The V-tail of a light model has two foam panels, each 5 mm thick and 158 mm in span, that meet on a 4 mm carbon boom. From the boom's axis, which is the datum, their middle planes rise at 35° to either side. We need a part that fixes this angle and carries bending from one panel to the other. Each panel has a carbon strip let into it along the span, 3 mm deep and 1 mm thick, starting 4.8 mm from the axis and ending at 117 mm. The part can lie against the strips' rear faces, and the foam may be slotted for it, but it should stay within the panels' thickness. Air load is 0.6 N a panel, acting 81 mm from the axis. Ten are needed a year.

Foam roots glued to a thin round boom would set neither the angle nor much strength. A single flat V does both, because the 35° is cut into it.

It is laser-cut from 2 mm plywood. A ring of 8 mm outside diameter with a 4.1 mm bore slides on the boom. From it two arms, 5 mm deep like the panels, reach about 42 mm from the axis. Each laps its carbon strip by 37 mm, or 111 mm² of glue, so the strip takes over the bending outboard.

The arms stay within the panels' thickness, but the ring does not: it is 8 mm across against 5 mm, and stands out of their faces by up to 1.5 mm. A 5 mm ring would have walls of only 0.45 mm round the bore, so the 8 mm stays, and the foam's slots must run through both faces at the root to clear it.

The weakest place is the arm just outside the ring, 4 mm from the axis. There the moment is 0.6 N × 77 mm = 46 N mm, and the section modulus is 2 × 5² / 6 = 8.3 mm³, which gives 5.5 MPa. That is low for plywood, even with the grain running at an angle to the arms.

CAD program (OpenSCAD, mm):

```openscad
// Tail brace.

$fn = 96;
eps = 0.01;

GLUE = 0.1;  // play of a glued seat
BOOM_D = 4;
DIHEDRAL = 35;
TAIL_T = 5;
// plywood V round the boom, lapped to both strips
BRACE_T = 2;
BRACE_REACH = 40;
BRACE_RING_D = 8;
BOOM_NEST = TAIL_T / 2 / cos(DIHEDRAL);  // the boom lies where the panels' middle planes meet
ROOT_SEAT_Y = -BOOM_NEST * sin(DIHEDRAL);  // its axis, along a panel's span

module brace() {
    difference() {
        linear_extrude(height = BRACE_T, center = true)
            union() {
                circle(d = BRACE_RING_D);
                for (angle = [DIHEDRAL, 180 - DIHEDRAL])
                    rotate(angle)
                        translate([0, -TAIL_T / 2])
                            square([BRACE_REACH - ROOT_SEAT_Y, TAIL_T]);
            }
        cylinder(d = BOOM_D + GLUE, h = BRACE_T + 2 * eps, center = true);
    }
}

brace();
```
